At each end of a toy boat's two hulls, a small tie pushes a peg through a tab 0.9 mm thick, and this piece grips the peg behind the tab so that the tie stays on. The peg reaches 7.0 mm beyond the tab's inner face and is a hexagon, 5.3 mm over corners for the first 2.8 mm and 5.2 mm after that. The piece sits under a hood about 10 mm wide and open below, where a child holds it with fingertips while pressing in the tie with under 40 N. It is often under spray; 400,000 a year are needed.

The child holds this piece under a hood and pushes a peg into it, so it must be easy to hold and easy to start. It is a round bush 7 mm long, as long as the peg. Six ribs along the outside bring it to 8.4 mm and stop it turning in wet fingers, and it still fits the 10 mm hood. The ribs run along the push, so they don't stop the bush sliding: at 40 N and a friction of 0.3, two fingertips would each have to squeeze with 40 / (2 x 0.3) = 67 N, too much for a child. A fingertip must therefore back the far end, from below the hood, while the tie goes in, and the kit's instructions must show this.

The bore is round, 5.25 mm. The peg's first 2.8 mm is 5.3 mm over its corners, so six corners bite by 0.05 mm on the diameter. The rest of the peg slides freely, and the force rises only at the end of the push. A round bore also means that the bush needs no turning to line up. A chamfer at the tab's end guides the peg in, and the far end opens slightly.

ABS suits the press fit, and the mould is a simple two-plate tool.

The part in build123d (millimetres):

```python
"""Bow bush."""

import math
from build123d import *

DRAFT = 1.0
WALL_DRAFT = 0.5
NIP = 0.05
GRIP = 2.9
ROD_D = 5.3
SLEEVE_D = 7.4
BUSH_L = 7.0
BUSH_RIB = (1.2, 4.2)


def outline(points, radius=0):
    turn = sum(a[0] * b[1] - b[0] * a[1] for a, b in zip(points, [*points[1:], points[0]]))
    with BuildSketch() as s:
        Polygon(*(points if turn > 0 else points[::-1]), align=None)
        if radius:
            fillet(s.vertices(), radius)
    return s.sketch


def rect(x0, y0, x1, y1, radius=0):
    return outline([(x0, y0), (x1, y0), (x1, y1), (x0, y1)], radius)


def discs(d, *centres):
    with BuildSketch() as s:
        with Locations(*(centres or [(0, 0)])):
            Circle(d / 2)
    return s.sketch


def prism(sketch, z0, z1, lean=0, edge=0, on=Plane.XY):
    """A sketch extruded from z0 to z1; its sides lean in toward z1, where its edge is rounded."""
    way = Vector(0, 0, math.copysign(1, z1 - z0))
    solids = []
    for face in sketch.faces():
        with BuildPart() as p:
            extrude(Pos(0, 0, z0) * face, abs(z1 - z0), dir=way)
            if lean:
                draft([f for f in p.faces() if abs(f.normal_at().Z) < 0.5], Plane((0, 0, z0), z_dir=way), lean)
            if edge:
                fillet(p.edges().filter_by_position(Axis.Z, z1 - 0.001, z1 + 0.001), edge)
        solids += p.solids()
    return on.location * Part(solids)


def pad(*how, **more):
    add(prism(*how, **more))


def pocket(*how, **more):
    add(prism(*how, **more), mode=Mode.SUBTRACT)


def turned(profile):
    """A solid of revolution about z, from (radius, z) corners."""
    with BuildPart() as p:
        revolve(Plane.XZ * outline(profile), Axis.Z)
    return p.part


def lead_in(d, z, way, *centres, size=0.3):
    """Chamfers the mouths of holes that start at z and run the given way."""
    with Locations(*[(*c, z) for c in centres or [(0, 0)]]):
        add(turned([(0, 0), (d / 2 + size, 0), (d / 2 - size, 2 * way * size), (0, 2 * way * size)]), mode=Mode.SUBTRACT)


with BuildPart() as bush:
    pad(discs(SLEEVE_D + 0.2), 0, BUSH_L, WALL_DRAFT, 0.4)
    with PolarLocations(0, 6, 30):
        pad(rect(SLEEVE_D / 2 - 0.5, -BUSH_RIB[0] / 2, BUSH_RIB[1], BUSH_RIB[0] / 2, 0.3), 0, BUSH_L - 0.4, WALL_DRAFT)
    pocket(discs(ROD_D - NIP), 0, BUSH_L)
    pocket(discs(ROD_D + 0.1), BUSH_L, 2 * GRIP, DRAFT)
    lead_in(ROD_D - NIP, 0, 1, size=0.2)

result = bush.part
```
